Two plastic cover halves of an outdoor robot meet in an upright seam, and rain must not run through it between the camera head and the sensor in front. Behind the seam stands a rib on a metal shelf. Taking the shelf's top and the rib's front edge as zero, the rib rises to 78 mm and runs 21 mm back. The covers' inner face follows it 5 mm away, over the top and down the front, then turns forward 5.9 mm above the shelf; the leg of the sensor's cap begins 46 mm ahead of the rib. Two other sponge seals lie under the covers: the front edge of a ring round the head's base is 23.4 mm behind the rib's front edge, and a seal round the cap's leg begins 39.3 mm ahead of it. Formed covers vary by about a millimetre. One seal per robot makes 100 a year.

The gap varies too much for a stiff strip, so this is closed-cell sponge, laser cut to the profile and bonded to the rib.

It is 7 mm thick when free, and 8 mm at its foot. In the 5 mm gap it gives by 2 mm, or 29 %, and still touches if the cover stands a millimetre out. Over the shelf the gap is 5.9 mm. There a foot of 7 mm would be squeezed by about 16 %, and a cover that stands a millimetre out would leave only 0.1 mm of that, too little to keep rain out. At 8 mm the foot gives by 2.1 mm, or 27 %, and still by 1.1 mm with the cover out.

The strip runs over the rib's top, down its front and forward along the shelf in one piece, so neither corner has a joint. Its forward foot ends 41 mm ahead of the rib and leaves 5 mm before the cap's leg. A width of 10 mm puts about 5 mm behind each cover half.

Both ends press on the seals next to them. A strip that ended with the rib at the rear, and 8 mm before the cap's leg, would leave the seam open: by 2.5 mm at the ring round the head's base, and by 1.2 mm at the seal round the leg. So it is 4 mm longer at the rear and 3 mm longer at the foot, and presses 1.5 mm into the ring and 1.8 mm into the leg's seal. That leaves room for a millimetre of error in cutting and bonding the sponge. The 4 mm that stand out behind the rib are short enough for 7 mm of sponge to hold up by itself.

The model, in CadQuery:

```python
"""Rib seal. Lies on the rib and on the shelf, under the tower, which is the two covers together.
Drawn flat at its free size, in the robot's x (forward) and z (up, the sketch's y): the rib's front edge is at x = -84.1, the shelf's top at z = 656."""

import math
import cadquery as cq

DRAFT = 1
TOWER_HALF = 112
TOWER_WALL = 3
SEAM_RIB = (10, 5)
LEDGE_Z, PAD_Z, PAD_FRONT = 663, 740, -78
TOWER_ROOM = 5
POST_PAD = (6, 15, 7)
POST_PAD_SUNK = (POST_PAD[2] - TOWER_ROOM) / 2
SEAL_W = 7
LEG = (-38, -6, 10)
MAST_FRONT = -110
FOOT_MORE = 1  # the gap over the shelf is wider than TOWER_ROOM, so the foot is that much thicker
SEAL_ENDS = MAST_FRONT + 1, LEG[0] - SEAL_W + 2  # they press 1.5 and 1.8 into the seals round the head's base and the cap's leg


def tan(angle):
    return math.tan(math.radians(angle))


def seam_section(inset, under=0):
    """The front, ledge and top that lie that far inside the tower's wall at its seam, in x and z, and the ledge that much farther under."""
    wall = (TOWER_HALF - SEAM_RIB[0] / 2) * tan(DRAFT) - TOWER_WALL
    return PAD_FRONT + wall - inset, LEDGE_Z + wall - inset - under, PAD_Z + wall - inset


x0, x1 = SEAL_ENDS
outer_x, outer_ledge, outer_top = seam_section(-POST_PAD_SUNK)
inner_x, inner_ledge, inner_top = seam_section(TOWER_ROOM + POST_PAD_SUNK, FOOT_MORE)

seal = (
    cq.Workplane("XY")
    .polyline([
        (x0, outer_top), (outer_x, outer_top), (outer_x, outer_ledge), (x1, outer_ledge),
        (x1, inner_ledge), (inner_x, inner_ledge), (inner_x, inner_top), (x0, inner_top),
    ])
    .close()
    .extrude(SEAM_RIB[0])
)
for x, z in [(outer_x, outer_ledge), (inner_x, inner_ledge)]:
    seal = (
        seal.edges("|Z")
        .edges(cq.selectors.NearestToPointSelector((x, z, SEAM_RIB[0] / 2)))
        .fillet(TOWER_WALL)
    )

result = seal
```
